Each castor of a laboratory column stand screws into the floor of a hollow 316L leg, where the wall is only 3 mm thick, so a threaded seat is needed in a 22 mm hole there, with 69 mm of free height inside; the leg's ends are welded shut afterwards. Taking the leg's underside as zero, the castor's M12 thread runs from 13 mm below to 18 mm above, the stem must screw 5 mm up or down from there to level the stand, and a nut 6 mm thick and 18 mm across flats locks it from below. On a 10° ramp one castor can carry 330 N, with its wheel 28 mm to the side of the stem, on floors wet with salt buffer; the yearly need is 400.

The 3 mm wall would hold fewer than two turns of M12, so the thread needs a longer body. I turn it from 316L, which welds to the leg and stands the salt, and tap it after welding, when heat can no longer distort the thread.

A rim 26 mm across sits under the wall and overlaps the hole by 2 mm all round. The castor's push goes through it straight into the leg, and the nut bears on it. It is 2 mm thick and can't be more: with the stem screwed up 5 mm, 8 mm is left below the leg, and the nut takes 6.

The body reaches 26 mm into the leg, 3 mm past the stem's highest position. At the lowest, 15 mm of thread still holds, more than eight turns. At 21.9 mm across, with a 1 mm chamfer, it drops into the hole easily. The thread runs right through, so hot air can escape while the leg is welded shut.

The part in build123d (millimetres):

```python
"""Castor boss."""

from build123d import *

BOSS_D = 22
BOSS_L = 26
BOSS_RIM_D = 26
BOSS_RIM_T = 2
STEM_D = 12
WELD_PLAY = 0.1
CUT = Mode.SUBTRACT


class Round(BasePartObject):
    """A cylinder or ring of diameter d on the z axis, from z0 up to z1."""

    def __init__(self, d, z0, z1, bore=0, mode=Mode.ADD):
        with BuildPart() as p:
            with BuildSketch(Plane.XY.offset(z0)):
                Circle(d / 2)
                if bore:
                    Circle(bore / 2, mode=CUT)
            extrude(amount=z1 - z0)
        super().__init__(p.part, mode=mode)


def rims(p, d, *heights):
    """The round edges of diameter d at these heights."""
    return [e for e in p.edges().filter_by(GeomType.CIRCLE) if abs(2 * e.radius - d) < 0.001 and any(abs(e.arc_center.Z - z) < 0.001 for z in heights)]


with BuildPart() as p:
    Round(BOSS_RIM_D, -BOSS_RIM_T, 0)
    Round(BOSS_D - WELD_PLAY, 0, BOSS_L)
    chamfer(rims(p, BOSS_D - WELD_PLAY, BOSS_L), 1)
    Hole(STEM_D / 2)  # M12

result = p.part
```
